Four valves stand above an open-topped box on an instrument's side. A removable hood covers them; this part is its top and both ends. In mm: x forward from the instrument's rear, z from the bench, depth out from the instrument's side.

- A flat front plate closes the hood: x 11 to 381, z 635 to 826, lower corners of radius 6. It passes just in front of the box.
- The box spans x 23 to 369 and is 150 deep; its top is at z 650. An exhaust draws air through it, so keep gaps small.
- The valves reach z 793.
- A shelf carries the hood at z 824. It has M4 threads at x 22 and 370, depth 16, and holes for two pins that are joined to the hood's underside.
- An earth strap ends at x 150, depth 110.
- The complete hood should weigh about 1 kg, so that one hand can lift it off.
- 30 a year.

Top and ends are one strip of 2 mm 5052-H32, cut by laser and folded into a frame that is open below. The front plate is then welded on along one continuous edge. With that plate the hood weighs about (750 x 150 + 370 x 191) mm² x 2 mm x 2.7 g/cm³ = 1 kg. Powder coating follows the welding, with the earth seat masked.

The frame is 370 wide and 191 high, like the front plate. Its ends reach 15 below the box's top. There they turn inward, round an outside radius of 6 that matches the plate's corners, and stop 0.5 from the box's walls. That keeps the gap small, yet the hood still lifts straight up until its pins are free of the shelf. It then draws outward, since the lips can't pass the shelf.

The top lies on the shelf, 31 above the valves. Two holes of 4.5 near its rear edge take the M4 screws from above, where a key reaches them easily. A third, of 4, holds the stud for the earth strap.

The part in FreeCAD (millimetres):

```python
"""Hood band. Top and both ends of the hood, its lips turned in to the box.

x is measured from the instrument's rear. z = 0 is the top's underside, 824 above the bench.
y runs from the front plate, at depth 150.3, in toward the instrument's side.
"""

import FreeCAD as App
import Part
from FreeCAD import Vector

WIDTH = 381
T = 2  # the sheet, and the inside radius of its two upper bends
BEND = 2 * T
SEAM = 0.5
CLEAR = {3: 3.4, 4: 4.5, 5: 5.5, 6: 6.6}
STUD_HOLE = 4
BOX_X = (23, 369)
BOX_DEEP = 150
BOX_Y = -WIDTH / 2 - BOX_DEEP
HOOD_X, HOOD_Z, HOOD_CORNER, HOOD_GAP = (11, 381), (635, 826), 6, 0.3

HOOD_SCREW_X = (22, 370)
HOOD_SCREW_OUT = 16
HOOD_EARTH = (150, BOX_Y + 40)


def block(x0, x1, y0, y1, z0, z1):
    return Part.makeBox(x1 - x0, y1 - y0, z1 - z0, Vector(x0, y0, z0))


def rounded(inset, y0, y1):
    """The hood's outline, moved in by inset, as a solid bar along y."""
    z0, z1 = T - (HOOD_Z[1] - HOOD_Z[0]) + inset, T - inset
    bar = block(HOOD_X[0] + inset, HOOD_X[1] - inset, y0, y1, z0, z1)
    for z, radius in ((z1, BEND - inset), (z0, HOOD_CORNER - inset)):
        edges = [e for e in bar.Edges
                 if e.BoundBox.YLength > 1 and abs(e.CenterOfMass.z - z) < 0.01]
        bar = bar.makeFillet(radius, edges)
    return bar


def drill(d, x, y):
    return Part.makeCylinder(d / 2, T + 2, Vector(x, y, -1))


bottom = T - (HOOD_Z[1] - HOOD_Z[0])
part = rounded(0, 0, BOX_DEEP).cut(rounded(T, -1, BOX_DEEP + 1))

# the opening between the lips
part = part.cut(block(BOX_X[0] - SEAM, BOX_X[1] + SEAM, -1, BOX_DEEP + 1, bottom - 1, bottom + T + 1))

holes = [drill(CLEAR[4], x, BOX_DEEP + HOOD_GAP - HOOD_SCREW_OUT) for x in HOOD_SCREW_X]
holes.append(drill(STUD_HOLE, HOOD_EARTH[0], HOOD_EARTH[1] - BOX_Y + HOOD_GAP))
part = part.cut(holes)

result = part.removeSplitter()
Part.show(result)
```
